Your part is the upper half of a split nut that drives a syringe pump's pusher and lifts 2 mm to set it free. Datum is the lead screw's axis, with y to the rear.

The screw has a greased 5/16-24 thread, 7.94 mm outside, lead 1.058 mm. The half slides up and down in a pocket 10.5 mm deep along the screw, between a floor and a cover that take the thrust. The pocket's front wall is at y −15 and its ceiling 34 mm up. The lower half closes from below, and its arm rises behind yours from y 7.05.

A 4 mm steel pin pressed into your part at y −2.5, 25 mm up, runs in a cam slide behind the pocket floor, which locks and lifts it. The two halves share 334 N of thrust, or 650 N when the motor stalls; the thread flanks then push each half off the screw with 119 N. We build 1,500 pumps a year, one in each.

This half must grip the thread under load, yet leave it completely within a 2 mm lift. I make it of C360 brass, which runs well on greased stainless and cuts cleanly. It is tapped together with the lower half, both clamped against one end face with a 1 mm brass strip between their split faces, so the thread that remains is a true arc. The two then stay a pair: the pocket leaves them only 0.1 mm of play along the screw against a pitch of 1.058 mm, so halves whose threads are out of step would not close.

The split face stands 0.5 mm above the axis. The halves therefore close on the thread and not on each other. At that face the nut's crests must rise about 1.6 mm to pass the screw, which the 2 mm lift allows.

The body is 10.4 mm long, leaving 0.1 mm of play so that the cover can't clamp it. That gives nearly ten turns of thread. At stall each half carries 325 N on about 60 mm² of flank, or 5.4 MPa.

It is 21.9 mm wide, guided by the pocket wall in front and the other half's arm behind. Its top is 31 mm above the axis, 1 mm short of the ceiling when lifted. The pin's hole is 3.98 mm, for a press fit.

The model, in CadQuery:

```python
"""Half nut. Heights count from 12 mm below the screw's axis, x from the pusher's middle."""

import cadquery as cq

AXIS_Z = 12
SCREW_D = 7.94
PUSHER_T = 36
CAM_D = 4
CAM_PINS = {1: (-2.5, 37), -1: (11, 39)}  # of the half that opens upward, and of the one that opens downward
CAM_PRESS = 0.02
NUT_W = 30
NUT_LEG = 7
NUT_Z = (3.7, 43)
NUT_GAP = 1
NUT_PLAY = 0.05
SLIDE_T = 9
NUT_COVER_T = 3
NUT_X = (NUT_COVER_T - PUSHER_T / 2 + NUT_PLAY, -SLIDE_T / 2 - NUT_PLAY)

way = 1
w, top, split = NUT_W / 2 - NUT_PLAY, NUT_Z[1], AXIS_Z + way * NUT_GAP / 2

nut = (
    cq.Workplane("YZ", origin=(NUT_X[0], 0, 0))
    .moveTo(-w, split)
    .lineTo(NUT_LEG - NUT_PLAY, split)
    .lineTo(NUT_LEG - NUT_PLAY, top)
    .lineTo(-w, top)
    .close()
    .extrude(NUT_X[1] - NUT_X[0])
)
screw = cq.Workplane("YZ").center(0, AXIS_Z).circle(SCREW_D / 2).extrude(-PUSHER_T)
cam_pin = cq.Workplane("YZ").center(*CAM_PINS[way]).circle((CAM_D - CAM_PRESS) / 2).extrude(-PUSHER_T)

result = nut.cut(screw).cut(cam_pin)
```
